A robot's forearm turns 200° either way, more than a fixed stop would allow. A loose part, pushed along an arc by a striker on the forearm, stops it only at the arc's ends. Design that loose part; 400 are needed a year.

All distances are from the elbow's front face.
- A guard plate, 25 mm thick, lies on that face. Its through slot is 16 mm wide on a radius of 127 mm.
- From behind, the slot is widened to 22 mm for a depth of 8 mm.
- The striker is a round head reaching from 35 to 45 mm. The surface behind it passes at 45 mm.
- The part must slide freely by 29° either way and never fall out.
- Drive torque at the stop: 1,225 N m.

The torque gives 1,225 / 0.127 = 9.6 kN on the part, which stands out of the guard like a short cantilever. A round pin with a head suits the slot: it slides whichever way it turns, and the head is trapped between guard and elbow.

The shank is 15.8 mm in the 16 mm slot and the head 21.6 mm in the 22 mm rebate, 7 mm thick in 8. A length of 43 mm overlaps the striker by at least 8 mm. The head can float 1 mm endways, so the tip stays 1 to 2 mm short of the surface behind the striker.

With the pin fully out, the load acts about 14.5 mm outside the guard. Over the shank's 387 mm³ that is some 360 MPa. Mild steel would bend, so the pin is turned from quenched and tempered 42CrMo4 and blackened. Chamfers at both ends stop it catching in the slot.

The part in build123d (millimetres):

```python
"""Roll pin."""

from build123d import *

ROLL_PIN, ROLL_PIN_PLAY = (16, 43, 22, 8), 0.2  # the arc's width and the pin's length; width and depth of the rebate for its head


def outline(*corners):
    """A polygon; a third number rounds that corner."""
    with BuildSketch() as sketch:
        Polygon(*[c[:2] for c in corners], align=None)
        for x, y, *radius in corners:
            if radius:
                fillet(sketch.vertices().sort_by_distance((x, y, 0))[0], radius[0])
    return sketch.sketch


def turned(*profile, at=Plane.XY):
    """A solid of revolution about the z of a plane, from (radius, z) corners."""
    with BuildPart() as part:
        revolve(Plane.XZ * outline(*profile), Axis.Z)
    return at * part.part


def capped(profile):
    """Closes a profile on the axis."""
    return [(0, profile[0][1]), *profile, (0, profile[-1][1])]


def roll_pin_profile():
    """Its head lies on z = 0, between the guard and the elbow."""
    width, length, rebate, depth = ROLL_PIN
    r, head, t = (width - ROLL_PIN_PLAY) / 2, rebate / 2 - ROLL_PIN_PLAY, depth - 1
    return [(head - 0.5, 0), (head, 0.5), (head, t), (r, t), (r, length - 1), (r - 1, length)]


with BuildPart() as pin:
    add(turned(*capped(roll_pin_profile())))

result = pin.part
```
